The plastic side wall of our robot's base is 3 mm thick and gives way when someone pushes it. Please design a support that ties it to the chassis.

Heights are from the chassis top, distances from the robot's centreline. The chassis is 4 mm thick there, and two M4 screws come up through it, 16 mm apart, at 190 mm. The wall's inner face stands at 202.9 mm at chassis level and leans inward by 1° as it rises. Two M4 screws come in through the wall, square to it, 14 and 103 mm up, midway between the foot screws. Nobody can hold a nut behind them.

A wheel guard stands at 185 mm, from 5 mm above the chassis upward. Allow for a push of 100 N at the upper screw. We need 600 a year.

An angle does the job: a foot on the chassis and an upright flat against the wall. It is laser cut from mild steel with one bend and zinc plated. The bend is set so that the upright leans by the wall's 1°; a square one would pull the plastic out of shape at the screws.

With no room for nuts, all four holes are tapped M4, and 4 mm of steel gives almost six threads. The thickness also suits the load. A push of 100 N, 101 mm above the middle of the foot, bends the foot most where its two 4 mm holes leave 22 mm of width: 10,100 / 59 = about 170 MPa, against a yield of 235.

The foot is 4 mm thick, so its inner edge slips under the wheel guard, which starts at 5 mm. The upright ends 12 mm above the top screw.

The part in build123d (millimetres):

```python
"""Side stay. Stands on the chassis and backs the shell's side, leaning with its draft.

The origin lies on the chassis top, midway between the foot screws and 190 mm from the robot's centreline; y points to the centreline, z up.
SHELL_Z, STAY_SCREW_Z and CHASSIS_Z are heights above the floor, 36 mm below the chassis top.
"""

import math
from build123d import *

CORNER_Y = 145
DRAFT = 1
FORMED_T = 3  # wall of the vacuum-formed covers
SHELL_Z = 31
SHELL_R = 61
STAY_SCREW_Z = (50, 139)
STAY_W = 30
STAY_T = 4
CHASSIS_Z = 32
CHASSIS_T = 4
FLOOR_TOP = CHASSIS_Z + CHASSIS_T
STAY_FOOT_Y, STAY_FOOT_PITCH = 190, 16


def shell_r(z):
    """Corner radius of the base shell's outside at height z."""
    return SHELL_R - (z - SHELL_Z) * math.tan(math.radians(DRAFT))


def on_side(x, z):
    """On the outside of the base shell's door side: x along it, y up, z out."""
    return Pos(x, -CORNER_Y - shell_r(z), z) * Rot(90 - DRAFT, 0, 0)


def folded(points, t, radii=None):
    """The section of a bent strip: points run along one face, the metal lies to their right; radii are the inside ones."""
    corners = [Vector(p) for p in points]
    ways = [(b - a).normalized() for a, b in zip(corners, corners[1:])]
    rights = [Vector(w.Y, -w.X) for w in ways]
    other = [c + (p + q) * (t / (1 + p.dot(q))) for c, p, q in zip(corners, rights[:1] + rights, rights + rights[-1:])]
    radii = radii or [t] * (len(corners) - 2)
    with BuildSketch() as section:
        Polygon(*reversed(corners), *other, align=None)
        for k, r in enumerate(radii, 1):
            inner, outer = (corners[k], other[k]) if ways[k - 1].cross(ways[k]).Z > 0 else (other[k], corners[k])
            fillet(section.vertices().sort_by_distance(outer)[0], r + t)
            fillet(section.vertices().sort_by_distance(inner)[0], r)
    return section.sketch


def holes(points, d):
    """Holes right through along z."""
    with Locations(*points):
        Hole(d / 2)


h = STAY_SCREW_Z[1] + 12 - FLOOR_TOP
low, high = (-CORNER_Y - shell_r(z) + FORMED_T + STAY_FOOT_Y for z in (FLOOR_TOP, FLOOR_TOP + h))
with BuildPart() as stay:
    extrude(Plane.YZ * folded([(5.5, 0), (low, 0), (high, h)], STAY_T), STAY_W / 2, both=True)
    holes([(t * STAY_FOOT_PITCH / 2, 0) for t in (1, -1)], 4)
    with Locations(*[Pos(0, STAY_FOOT_Y, -FLOOR_TOP) * on_side(0, z) for z in STAY_SCREW_Z]):
        Hole(2, FORMED_T + STAY_T + 1)

result = stay.part
```
